About 20 L/s of cooling air for a vacuum pump has to come from this part, which turns at 1,400 rpm with the motor's coupling hub, draws from the motor side and blows outward to vents on both sides. The hub is 40 mm in diameter and 25 mm long; from its pump-side end, an M5 set screw sits at 12.5 mm and stands 3 mm out of the hub, and a fixed sheet with a 110 mm intake eye begins at 21 mm. The floor of the surrounding room is 88 mm from the shaft, the air is at up to 35 °C beside a housing at about 75 °C, and 600 pumps a year take one each.

Twelve thin blades on a disc come out of a mould in one shot. I choose PA6-GF30, which keeps its shape beside the warm housing. The rim runs at 12.2 m/s, so spinning stresses it by only about 1,360 × 12.2² = 0.2 MPa.

The disc is 166 mm across, which leaves 5 mm to the room's floor. It closes the pump side, so air entering by the eye must leave outward. The blades start 48 mm from the shaft, inside the eye's 55 mm radius, and end at 82 mm. The fan is 19.5 mm high and clears the sheet by 1.5 mm.

The blades are straight and parallel to the shaft, with 1° of draft, so the mould opens without slides. Disc and blade roots are both 2.5 mm, which lets them shrink evenly.

The bore is cut to 39.92 mm after moulding and presses onto the hub. Moulded solid, the sleeve would be a plug 46 mm across and 19.5 mm high beside 2.5 mm walls, which would sink, pull the disc out of true and take minutes to cool. So the mould has a core through the sleeve, 39 mm across at the disc and narrowing by 1° a side toward the blades' free ends; that leaves a 3.5 mm wall, with 0.5 to 0.8 mm a side to bore away. Plastic relaxes with time, so the hub's set screw also stands in a 5.2 mm hole in the sleeve and carries the fan round.

The part in CadQuery (millimetres):

```python
"""Fan."""

import cadquery as cq

DRAFT = 1  # degrees, so that blades and sleeve leave the mould
FAN_D, FAN_H, FAN_T, FAN_SLEEVE, FAN_BORE, FAN_PIN_D, BLADES, BLADE_L = 166, 19.5, 2.5, 46, 39.92, 5.2, 12, 34
HUB_L = 25
CORE_D = 39  # at the disc; keeps the moulded sleeve's wall thin and leaves stock for the bore


def fan_moulding():
    sleeve_and_blades = (
        cq.Workplane("XY", origin=(0, 0, FAN_T))
        .circle(FAN_SLEEVE / 2)
        .polarArray((FAN_D - BLADE_L) / 2 - 1, 180 / BLADES, 360, BLADES)
        .slot2D(BLADE_L, FAN_T)
        .extrude(FAN_H - FAN_T, taper=DRAFT)
    )
    inside = FAN_D / 2 - 0.5
    roots = cq.selectors.BoxSelector(
        (-inside, -inside, FAN_T - 0.1), (inside, inside, FAN_T + 0.1), boundingbox=True
    )
    core = cq.Workplane("XY").circle(CORE_D / 2).extrude(FAN_H, taper=DRAFT)
    return (
        cq.Workplane("XY")
        .circle(FAN_D / 2)
        .extrude(FAN_T)
        .union(sleeve_and_blades)
        .edges(roots)
        .fillet(0.8)
        .cut(core)
    )


bore = cq.Workplane("XY").circle(FAN_BORE / 2).extrude(FAN_H)
pin_hole = cq.Workplane("YZ", origin=(FAN_SLEEVE / 2, 0, HUB_L / 2)).circle(FAN_PIN_D / 2).extrude(-6)

result = fan_moulding().cut(bore).cut(pin_hole)
```
